The car's head should look like an animal that children like, and carry its ultrasonic eyes. It turns 90 degrees each way on a small servo.

Datum: the turning axis, forward positive, heights from the head's underside. The servo's case, 22.8 x 12.2 mm, stands through the head lengthwise, centred 5.3 forward. Its ears, 32.3 long, rest on the head's floor, with M2 screws 27.8 apart.

The module's board is 45 x 20 mm and mounts upright from behind, facing forward. Its two cans are 16 mm across, 26 apart and 12 long. Four M1.4 screws sit at 41 x 16.5. A crystal, 9.8 x 3.5, stands out 7 below centre, and a row of solder points, 9.2 wide, 8 above.

A circuit board's straight edge crosses 29.8 mm behind the axis. Lamps come within 2.3 mm below. The chassis ends 36 mm ahead of the axis. The car bumps into walls at 0.6 m/s. 5,000 a year.

A cat's outline costs nothing extra on a laser, so the face is cut from 3 mm black acrylic, together with its foot, and bent hot along one line. At 5,000 a year that saves a mould and a joint.

The foot stays flat for 26 mm ahead of the axis, well past the servo's ear at 21.5 mm, so the heated strip leaves the seat true. A 3 mm inside bend then puts the front of the face at 32 mm. The eyes sit 19 mm up, which keeps the module's lower edge 3 mm above the bend.

Turned fully sideways, the face's half width points at the circuit board. I stop at 27.6 mm, which leaves 2.2 mm. The ears rise to 47 mm.

The cans pass through 16.5 mm holes, and slots clear the crystal and solder points. The cans still stand 9 mm proud and will meet a wall first; bump tests must show whether the acrylic holds.

The part in build123d (millimetres):

```python
"""Cat face. Forward is -y; z = 0 is the underside of the foot."""

from build123d import *

ACRYLIC_T = 3
SERVO_L, SERVO_W, SERVO_AXIS = 22.8, 12.2, 6.1  # 9 g micro servo
SERVO_EAR_PITCH = 27.8
SERVO_MID = SERVO_AXIS - SERVO_L / 2
FACE_REACH = 32  # from the pan axis to the front of the face
FACE_BEND = 3
FOOT_HALF, CHIN_HALF = 24, 26.2
EYE_H = 19  # above the underside of the foot
EYE_PITCH = 26
CAN_D = 16
SONAR_HOLES = (41, 16.5)
SONAR_HOLE = 1.6
CRYSTAL_DROP = 7
SONAR_PIN_RISE = 8
FACE_OUTER = FACE_BEND + ACRYLIC_T
FOOT_START = FACE_OUTER - FACE_REACH


def face_outline():
    """The upright part, from the end of the bend; heights count from the underside of the foot."""
    brow = EYE_H + 11.5
    with BuildSketch() as face:
        with BuildLine():
            ThreePointArc((CHIN_HALF, FACE_OUTER), (27.6, EYE_H - 2), (24.6, brow))
            ThreePointArc((24.6, brow), (27, brow + 7), (27.6, brow + 13))
            ThreePointArc((27.6, brow + 13), (26, brow + 16), (22.5, brow + 16.5))
            ThreePointArc((22.5, brow + 16.5), (12.5, brow + 11), (7.4, brow))
            Polyline((7.4, brow), (0, brow), (0, FACE_OUTER), (CHIN_HALF, FACE_OUTER))
        make_face()
        mirror(about=Plane.YZ)
        with Locations((0, EYE_H)):
            with GridLocations(EYE_PITCH, 0, 2, 1):
                Circle(CAN_D / 2 + 0.25, mode=Mode.SUBTRACT)
            with Locations((0, -CRYSTAL_DROP)):
                SlotOverall(10.4, 4, mode=Mode.SUBTRACT)
            with Locations((0, SONAR_PIN_RISE)):
                SlotOverall(10, 2.6, mode=Mode.SUBTRACT)
    return face.sketch


def foot_outline():
    """The level part, from the start of the bend; the origin is on the pan axis."""
    with BuildSketch() as foot:
        Polygon((-FOOT_HALF, FOOT_START), (FOOT_HALF, FOOT_START), (FOOT_HALF, -9), (0, 18), (-FOOT_HALF, -9), align=None)
        fillet(foot.vertices().filter_by_position(Axis.Y, -10, 20), 10)
        with Locations((0, SERVO_MID)):
            Rectangle(SERVO_W + 0.5, SERVO_L + 0.5, mode=Mode.SUBTRACT)
            with GridLocations(0, SERVO_EAR_PITCH, 1, 2):
                Circle(1.1, mode=Mode.SUBTRACT)
    return foot.sketch


bend_axis = Axis((0, FOOT_START, FACE_OUTER), (1, 0, 0))
chin = []
for k in range(7):  # the edge widens evenly through the bend
    half = FOOT_HALF + (CHIN_HALF - FOOT_HALF) * k / 6
    chin.append((Plane.XZ.offset(-FOOT_START) * Pos(0, ACRYLIC_T / 2) * Rectangle(2 * half, ACRYLIC_T + 2)).rotate(bend_axis, -15 * k))
chin = loft(chin)
with BuildPart() as face:
    with BuildSketch(Plane.XZ.offset(-FOOT_START)):
        Rectangle(2 * CHIN_HALF + 2, ACRYLIC_T, align=(Align.CENTER, Align.MIN))
    revolve(axis=bend_axis, revolution_arc=-90)
    add(chin, mode=Mode.INTERSECT)
    extrude(foot_outline(), amount=ACRYLIC_T)
    with BuildSketch(Plane.XZ.offset(FACE_REACH)):
        add(face_outline())
        with Locations((0, EYE_H)), GridLocations(*SONAR_HOLES, 2, 2):
            Circle(SONAR_HOLE / 2, mode=Mode.SUBTRACT)
    extrude(amount=ACRYLIC_T, dir=(0, 1, 0))

result = face.part
```
